Please design the toothed rim that a steel worm drives at 20:1. It turns at 70 rpm in oil, carries 12 Nm in both directions and takes 145 N of side thrust either way.

Datum: the plane through the worm's axis, z = 0, front positive. The worm lies 25 mm from the rim's axis. It is right-handed with two starts, axial module 1 and straight 20° flanks; its diameters are 13 outside, 11 pitch and 8.6 root. Backlash should be about 0.12 mm.

The rim is pressed from the front onto an iron hub of 25.02 mm, up to a 28 mm collar at z -5. A key 4 mm wide stands to radius 14, straight from z -4 to 4. The hub's pressed seat ends at z 3.5, and a free pilot of 24.95 mm goes on to z 7.2. A ball bearing's inner ring, 27 mm outside, then clamps the rim at z 7.5; the bearing's outer ring starts at 35 mm diameter.

Everything must pass through a 42 mm bore.

Two starts at 20:1 need 40 teeth. The worm slides on them, so the rim is tin bronze, CuSn12, turned from spun-cast tube.

The outside is 41.6 mm, to pass the bore. The throat is 41 mm, which clears the worm's root by 0.2 mm. The teeth follow the envelope of the worm's thread across a 10 mm face, so contact is along lines. Their roots are fully rounded, and at mid-face 5.7 mm of bronze remains under them, or 3.8 mm over the keyway.

The teeth are ball-milled space by space. That is slow, but it needs no special hob, and a hob of the worm's form can cut the same shape later.

A 32 mm boss reaches z 7.5. It meets the bearing's inner ring and stays 1.5 mm clear of the outer one. The bore is 25 mm for a light press that only centres. The key takes the torque, at about 85 MPa on the keyway's side. The keyway's corners are rounded to 0.4 mm.

CAD program (FreeCAD, mm):

```python
"""Wheel rim."""

from math import acos, atan2, cos, hypot, pi, radians, sin, sqrt, tan
import FreeCAD as App
import Part
from FreeCAD import Vector

CENTRES = 25
HUB_Z = 7.5
MODULE, STARTS, TEETH, PRESSURE_ANGLE, WORM_PITCH_D, BACKLASH = 1, 2, 40, 20, 11, 0.12
PITCH = pi * MODULE
FLANK = radians(PRESSURE_ANGLE)
LEAD, WHEEL_R = STARTS * PITCH, TEETH * MODULE / 2
WORM_D, THROAT_R = WORM_PITCH_D + 2 * MODULE, WORM_PITCH_D / 2 - MODULE
CREST = PITCH / 2 - (WORM_D - WORM_PITCH_D) * tan(FLANK)
ROOT_ROUND = (CREST + BACKLASH) / 2 / cos(FLANK)  # the wheel's roots are fully rounded
SPACE_R = WORM_D / 2 + ROOT_ROUND * (1 - sin(FLANK))  # and wrap the worm at this radius
RIM_D, RIM_W, RIM_BEVEL = 41.6, 10, 1  # passes the 42 bore
HUB_D = 25
RIM_BOSS_D = 32
RIM_BOSS_Z = HUB_Z
KEY = 4
KEY_WAY = 1.8
KEY_WAY_R = 0.4

ORIGIN, AXIS = Vector(0, 0, 0), Vector(0, 0, 1)


def flank_point(rise, z, side, inset=0):
    """A point of the envelope that the worm's thread, with backlash and a round crest, sweeps as it rolls through the wheel.

    It lies rise above the root of the space on +y, on side 1 or -1; inset moves the surface into the space.
    """
    r = CENTRES - sqrt((SPACE_R - inset) ** 2 - z ** 2) + rise
    widths = []
    for k in range(-50, 51):
        roll = acos(1 - rise / r) * k / 50
        down = CENTRES - r * cos(roll)
        over = hypot(down, z) - SPACE_R + ROOT_ROUND
        if over > (ROOT_ROUND - inset) * sin(FLANK):
            half = sqrt(abs((ROOT_ROUND - inset) ** 2 - over ** 2))
        else:
            half = (ROOT_ROUND - inset) / cos(FLANK) - over * tan(FLANK)
        widths.append(half + side * (WHEEL_R * roll - r * sin(roll) - LEAD * atan2(z, down) / (2 * pi)))
    angle = side * max(widths) / WHEEL_R
    return Vector(r * sin(angle), r * cos(angle), z)


def tooth_space():
    """One space between the wheel's teeth, lofted across the face."""
    sections = []
    for z in range(-RIM_W // 2, RIM_W // 2 + 1):
        depth = RIM_D / 2 + 0.3 - CENTRES + sqrt(SPACE_R ** 2 - z ** 2)
        points = [flank_point(depth * (k / 9) ** 2, z, 1 if k > 0 else -1) for k in range(-9, 10)]
        flanks = Part.BSplineCurve()
        flanks.interpolate(Points=points, Parameters=[float(k) for k in range(len(points))])
        sections.append(Part.Wire([flanks.toShape(), Part.LineSegment(points[-1], points[0]).toShape()]))
    return Part.makeLoft(sections, True)


rim = Part.makeCylinder(RIM_D / 2, RIM_W, Vector(0, 0, -RIM_W / 2))
rim = rim.makeChamfer(RIM_BEVEL, [e for e in rim.Edges if isinstance(e.Curve, Part.Circle)])
rim = rim.cut(Part.makeTorus(CENTRES, THROAT_R))  # throat
boss = Part.makeCylinder(RIM_BOSS_D / 2, RIM_BOSS_Z)
rim = rim.fuse(boss).removeSplitter()  # the front bearing's inner ring bears on this boss and holds the rim to the collar
rim.rotate(ORIGIN, AXIS, 180 / TEETH)  # puts the seams of the round faces in a tooth space
rim = rim.cut(Part.makeCylinder(HUB_D / 2, 2 * HUB_Z, Vector(0, 0, -HUB_Z)))

key_way = Part.makeBox(HUB_D / 2 + KEY_WAY, KEY, 2 * HUB_Z, Vector(0, -KEY / 2, -HUB_Z))
key_way = key_way.makeFillet(KEY_WAY_R, [e for e in key_way.Edges if abs(e.Length - 2 * HUB_Z) < 1e-6])
rim = rim.cut(key_way)

# the enveloping teeth are ball-milled instead of hobbed
space = tooth_space()
rim = rim.cut([space.rotated(ORIGIN, AXIS, (k + 0.5) * 360 / TEETH) for k in range(TEETH)])

result = rim
Part.show(result)
```
